A satellite antenna sits on the roof of a small drone and needs a cover that radio signals pass through, 100 a year, for dry outdoor use. Take the antenna's centre on the roof surface as datum: the module is 22 mm square up to 1.5 mm and rises 5.5 mm in all, with a 15 mm square patch on top, and the roof has M3 threads 15 mm to each side, 14.5 mm ahead and 15.5 mm behind. The cover also has to hold down the front edge of a metal plate, 30 mm wide, which begins 22 mm behind the datum with its upper face 2 mm below the roof surface; the plate and what it carries weigh about 60 g.

Signals have to pass, so the material is unfilled nylon: no carbon, no metal, no conductive paint. Sintered PA12 needs no mould at 100 a year and forms the hollow and the sunk screw seats in one go.

The roof is 2 mm thick, and its underside stands 9.5 mm above the deck, 4 mm clear of the patch. Inside, a 24 mm square recess leaves 1 mm round the module. The sides slope in to a flat octagonal crown, and the corners outside the recess stay solid to carry the screws.

Each screw head sits in a scoop, on a seat 4 mm above the deck, so an M3 x 8 screw still reaches 4 mm into its thread. At the back a tongue 28 mm wide reaches 2 mm below the deck and rests on the plate's front edge. It holds that edge without a screw of its own.

The part in CadQuery (millimetres):

```python
"""Satellite cover. The antenna's centre on the roof surface is at (-70, 0, 14.5); the front is toward -x, and z points up."""

import math
import cadquery as cq

CORNERS = [(-1, 1), (-1, -1), (1, -1), (1, 1)]  # front right, front left, rear left, rear right
M3_CLEAR = 3.4
BODY_Z = 14.5
PLATE_X = 48
PLATE_T = 1.5
PLATE_Z = 11
COVER_X, COVER_FRONT, COVER_REAR, COVER_Y = -70, -90, -43.5, 21.5
COVER_EAVE, COVER_SEAT, COVER_TOP, COVER_CROWN = 17, 18.5, 26, 12
COVER_SCREWS = [(COVER_X + 0.5 + 15 * a, 15 * b) for a, b in CORNERS]


def flipped(points, sx=1, sy=1):
    return [(sx * x, sy * y) for x, y in points]


def both_sides(half):
    return half + flipped(half, sy=-1)[::-1]


def four_quarters(quarter):
    return both_sides(quarter + flipped(quarter, sx=-1)[::-1])


def octagon(half, corner, x=0):
    return [(x + u, v) for u, v in four_quarters([(half, half - corner), (half - corner, half)])]


def prism(points, start, end):
    """Extrudes an outline's points between two heights."""
    return cq.Workplane("XY", origin=(0, 0, start)).polyline(points).close().extrude(end - start)


def taper(lower, upper, start, end):
    """A ruled loft between two outlines at two heights."""
    return (
        cq.Workplane("XY", origin=(0, 0, start))
        .polyline(lower).close()
        .workplane(offset=end - start)
        .polyline(upper).close()
        .loft(ruled=True)
    )


base = both_sides([(COVER_REAR, COVER_Y - 5), (COVER_REAR - 5, COVER_Y), (COVER_FRONT + 2, COVER_Y), (COVER_FRONT, COVER_Y - 2)])
scoop_floor, scoop_top = both_sides([(13, 6), (-1.5, 4), (-3.8, 2)]), both_sides([(13, 9.5), (-4, 7.5), (-8.5, 4)])

cover = prism(base, BODY_Z, COVER_EAVE)
cover = cover.union(taper(base, octagon(COVER_CROWN, 7, COVER_X), COVER_EAVE, COVER_TOP))

scoop = taper(scoop_floor, scoop_top, COVER_SEAT, COVER_TOP + 1)
for (x, y), (a, b) in zip(COVER_SCREWS, CORNERS):
    diagonal = math.degrees(math.atan2(b, a))
    cover = cover.cut(scoop.rotate((0, 0, 0), (0, 0, 1), diagonal).translate((x, y, 0)))

cover = cover.cut(
    cq.Workplane("XY", origin=(0, 0, BODY_Z))
    .pushPoints(COVER_SCREWS)
    .circle(M3_CLEAR / 2)
    .extrude(COVER_TOP - BODY_Z)
)

# room for the module, and the lip that holds the front of the top plate down
cover = cover.cut(prism(octagon(12, 0.5, COVER_X), BODY_Z, COVER_EAVE - 0.5))
cover = cover.cut(taper(octagon(13.5, 7.5, COVER_X), octagon(10.5, 6, COVER_X), COVER_EAVE - 0.5, COVER_TOP - 2))
lip = (
    cq.Workplane("XY", origin=(-PLATE_X + 0.5, -14, PLATE_Z + PLATE_T))
    .box(COVER_REAR + PLATE_X - 0.5, 28, BODY_Z - PLATE_Z - PLATE_T, centered=False)
)
cover = cover.union(lip)

result = cover
```
